This piece closes the top of a welding robot's steel pedestal and carries the robot's foot.

- Above it: a flat foot, 283 mm square, held by four M16 bolts on a 250 mm square about the centre.
- Below it: a square column, 208 mm across the outside at its top and 316 mm at its foot, 465 mm lower, of 6 mm mild steel plate. The column is joined permanently to this piece and centred on it.
- The M16 nuts, 24 mm across flats, sit underneath and outside the column.
- Load: a tilting moment of 2,230 N·m in any direction, plus about 180 kg.
- It stands in a workshop with spatter and dust, and is painted together with the column.
- 1,200 a year.

The bolts stand outside the column, so the piece works as a short cantilever. The worst tilt is across the diagonal, where one bolt pulls 2,230 / 0.354 = 6.3 kN at 30 mm from the column's corner. Over a section 106 mm wide and 15 mm thick that gives 47 MPa, which S235 carries easily. S235 also welds to the column without special care.

A flat plate with holes is a laser job. The outline matches the foot at 283 mm square, with R8 corners. The bolt holes are 17 mm, half a millimetre of play all round, and the nuts clear the column's corners by about 13 mm.

Both edges of the outline are chamfered 0.5 mm. Two 6.6 mm holes, 140 mm apart, hold the plate for that cut; they end up over the inside of the column, out of sight. There is also a 60 mm hole in the centre.

CAD program (build123d, mm):

```python
"""Pedestal top."""

import math
from typing import NamedTuple
from build123d import *

DRAFT = 1.5
LEAD = 0.5
GROOVE_DEPTH = 1.6
GLAND_W = 3
PITCH = {3: 0.5, 4: 0.7, 5: 0.8, 6: 1, 8: 1.25, 10: 1.5, 12: 1.75, 16: 2}  # ISO 261
CLEAR = {3: 3.4, 4: 4.5, 5: 5.5, 6: 6.6, 8: 9, 10: 11, 16: 18}  # ISO 273 medium, but M16 is 0.5 wider
TOP_T = 15
TOOLING_HOLES = [(-70, 0), (70, 0)]  # inside the column; they hold the plate while its edges are chamfered
FOOT = 283
FOOT_BOLTS = 250
EX, EY, EZ = Vector(1, 0, 0), Vector(0, 1, 0), Vector(0, 0, 1)


def facing(at, way, toward=None):
    """The plane through a point that looks along way; its x runs toward the given direction, or along the first free axis."""
    way = Vector(way).normalized()
    toward = Vector(toward) if toward is not None else EY if abs(way.X) > 0.7 else EX
    return Plane(origin=at, x_dir=toward - way * toward.dot(way), z_dir=way)


def oblong(u0, u1, v0, v1, r):
    return [(u0, v0, r), (u1, v0, r), (u1, v1, r), (u0, v1, r)]


def corner_arcs(corners):
    """For each corner (u, v, radius) of an outline: where its arc starts, passes and ends, and its centre."""
    arcs = []
    for before, here, after in zip(corners[-1:] + corners[:-1], corners, corners[1:] + corners[:1]):
        p, r = Vector(*here[:2]), here[2] if len(here) > 2 else 0
        a, b = (Vector(*before[:2]) - p).normalized(), (Vector(*after[:2]) - p).normalized()
        if not r:
            arcs.append((p, p, p, None))
            continue
        half, inward = math.acos(a.dot(b)) / 2, (a + b).normalized()
        centre = p + inward * (r / math.sin(half))
        arcs.append((p + a * (r / math.tan(half)), centre - inward * r, p + b * (r / math.tan(half)), centre))
    return arcs


def outline(corners):
    arcs = corner_arcs(corners)
    with BuildSketch() as sketch:
        with BuildLine():
            for (start, middle, end, centre), following in zip(arcs, arcs[1:] + arcs[:1]):
                if centre is not None:
                    ThreePointArc(start, middle, end)
                if (following[0] - end).length > 1e-6:
                    Line(end, following[0])
        make_face()
    return sketch.face()


def slab(axis, corners, start, end, edge=0, draft=DRAFT):
    """An outline in the other two coordinates, drawn along an axis from start to end with draft, its far edge rounded."""
    plane = {"x": Plane.YZ.offset(start), "y": Plane.XZ.offset(-start), "z": Plane.XY.offset(start)}[axis]
    with BuildPart() as part:
        extrude(outline(corners), abs(end - start), taper=draft)
        if edge:
            fillet(part.faces().sort_by(Axis.Z)[-1].edges(), edge)
    solid = part.solid()
    return plane * (solid if (end > start) != (axis == "y") else solid.mirror(Plane.XY))


def revolved(profile, at=(0, 0, 0), way=EZ, toward=None):
    """A profile of (radius, height, corner radius) turned about an axis."""
    with BuildPart() as part:
        revolve(Plane.XZ * outline(profile), Axis.Z)
    return facing(at, way, toward) * part.solid()


def rod(d, start, end, at=(0, 0, 0), way=EZ, bore=0):
    return revolved([(bore / 2, start), (d / 2, start), (d / 2, end), (bore / 2, end)], at, way)


class Flat(NamedTuple):
    """A milled face or pocket floor through a point; corners lie in facing(at, way). An open one has no walls."""

    name: str
    way: Vector
    at: tuple
    corners: list
    above: float = 8
    open: bool = True


class Bore(NamedTuple):
    """Flat-bottomed round seats, cleared from above the face to their depth below it. A fit is fine-bored and has a lead-in."""

    name: str
    way: Vector
    points: list
    d: float
    depth: float
    above: float = 0
    fit: bool = False


class LeadIn(NamedTuple):
    """The chamfer on the far mouth of a seat that is bored through from the other side."""

    name: str
    way: Vector
    points: list
    d: float
    depth: float = 6


class Spigot(NamedTuple):
    """A round pilot that is left standing on a face, which is milled out to the diameter round."""

    name: str
    way: Vector
    at: tuple
    d: float
    height: float
    round: float


class Groove(NamedTuple):
    """The groove in a face for an O-ring of bore d."""

    name: str
    way: Vector
    points: list
    d: float


class BackFace(NamedTuple):
    """A round seat on the far side of a wall, cut by a disc that goes in through the hole in its middle."""

    name: str
    way: Vector
    at: tuple
    d: float
    hole: float
    width: float = 6


class Mark(NamedTuple):
    """A V groove of 90 degrees from one point of a face to another."""

    name: str
    way: Vector
    at: tuple
    to: tuple
    depth: float = 0.4


class Holes(NamedTuple):
    """Drilled ("clear"), tapped ("tap") or reamed ("ream") holes."""

    name: str
    way: Vector
    points: list
    d: float
    depth: float
    kind: str = "tap"
    through: bool = False
    fine: float = 0

    @property
    def pitch(self):
        return self.fine or PITCH[self.d]

    @property
    def drill(self):
        if self.kind == "ream":
            return round(self.d - (0.2 if self.d <= 13 else 0.5), 1)
        return round(self.d - self.pitch + 0.01 if self.kind == "tap" else self.d, 1)

    @property
    def drilled(self):
        return self.depth + (3 * self.pitch if self.kind == "tap" else 1.5)

    def moved(self, by):
        return [Vector(p) + self.way * by for p in self.points]


def cutters(cut):
    """What a feature takes away."""
    if isinstance(cut, Flat):
        return [facing(cut.at, cut.way) * slab("z", cut.corners, 0, cut.above, draft=0)]
    if isinstance(cut, Mark):
        run, vee = Vector(cut.to) - Vector(cut.at), [(0, -cut.depth), (2 * cut.depth, cut.depth), (-2 * cut.depth, cut.depth)]
        return [facing(cut.at, cut.way, run) * slab("x", vee, 0, run.length, draft=0)]
    r = cut.d / 2
    if isinstance(cut, BackFace):
        return [rod(cut.d, -cut.width, 0, cut.at, cut.way)]
    if isinstance(cut, Spigot):
        top = cut.height + 8
        profile = [(0, cut.height), (r - LEAD, cut.height), (r, cut.height - LEAD), (r, 0), (cut.round / 2, 0), (cut.round / 2, top), (0, top)]
        return [revolved(profile, cut.at, cut.way)]
    if isinstance(cut, LeadIn):
        profile = [(0, -2 * LEAD), (r - LEAD, -2 * LEAD), (r + LEAD, 0), (0, 0)]
    elif isinstance(cut, Groove):
        profile = oblong(r, r + GLAND_W, -GROOVE_DEPTH, 0, 0)
    elif isinstance(cut, Bore):
        mouth = [(r, -LEAD), (r + LEAD, 0)] if cut.fit else [(r, cut.above)]
        profile = [(0, -cut.depth), (r, -cut.depth), *mouth, (0, mouth[-1][1])]
    elif cut.through:
        profile = [(0, -cut.depth - 1), (r, -cut.depth - 1), (r, 1), (0, 1)]
    else:
        core = cut.drill / 2
        point = core / math.tan(math.radians(59))
        profile = [(0, -cut.drilled - point), (core, -cut.drilled), *[(core, -cut.depth), (r, -cut.depth)] * (core < r), (r, 1), (0, 1)]
    tool = revolved(profile)
    return [facing(p, cut.way) * tool for p in cut.points]


def machine(cuts):
    """Takes each feature off the part that is being built."""
    for cut in cuts:
        add(cutters(cut), mode=Mode.SUBTRACT)


class Leaf(NamedTuple):
    """A flat stretch of sheet: anticlockwise corners, holes (u, v, d), windows, and the folds that hang on it."""

    corners: list
    holes: list = []
    windows: list = []
    folds: list = []


class Sheet(NamedTuple):
    """The first leaf lies on the plane and is t thick above it; bends have an inside radius of 1.5 t."""

    plane: Plane
    t: float
    leaf: Leaf

    @property
    def radius(self):
        return 1.5 * self.t


def folded(sheet):
    with BuildPart() as part:
        with BuildSketch():
            add(outline(sheet.leaf.corners))
            for window in sheet.leaf.windows:
                add(outline(window), mode=Mode.SUBTRACT)
            for u, v, d in sheet.leaf.holes:
                with Locations((u, v)):
                    Circle(d / 2, mode=Mode.SUBTRACT)
        extrude(amount=sheet.t)
        for fold in sheet.leaf.folds:
            along = Vector(*fold.a) - Vector(*fold.b)
            edge = Plane(origin=fold.b, x_dir=along, z_dir=EZ)
            pivot = sheet.t + sheet.radius if fold.angle > 0 else -sheet.radius
            end = edge * (Plane.XZ * outline(oblong(0, along.length, 0, sheet.t, 0)))
            revolve(end, Axis(edge.from_local_coords((0, 0, pivot)), along * fold.angle), abs(fold.angle))
            beyond = edge.location * Pos(0, 0, pivot) * Rot(fold.angle, 0, 0) * Pos(0, 0, -pivot)
            add(folded(Sheet(Plane(beyond), sheet.t, fold.leaf)))
    return sheet.plane * part.solid()


FOOT_HOLES = [(x * FOOT_BOLTS / 2, y * FOOT_BOLTS / 2) for x in (-1, 1) for y in (-1, 1)]
TOP_SHEET = Sheet(
    Plane.XY.offset(-TOP_T),
    TOP_T,
    Leaf(oblong(-FOOT / 2, FOOT / 2, -FOOT / 2, FOOT / 2, 8), [(0, 0, 60), *((x, y, CLEAR[16] - 1) for x, y in FOOT_HOLES)]),
)
TOP_TOOLING = Holes("tooling holes", EZ, [(x, y, 0) for x, y in TOOLING_HOLES], CLEAR[6], TOP_T, "clear", True)

with BuildPart() as part:
    add(folded(TOP_SHEET))
    chamfer([edge for face in part.faces().filter_by(Plane.XY) for edge in face.outer_wire().edges()], LEAD)
    machine([TOP_TOOLING])

result = part.part
```
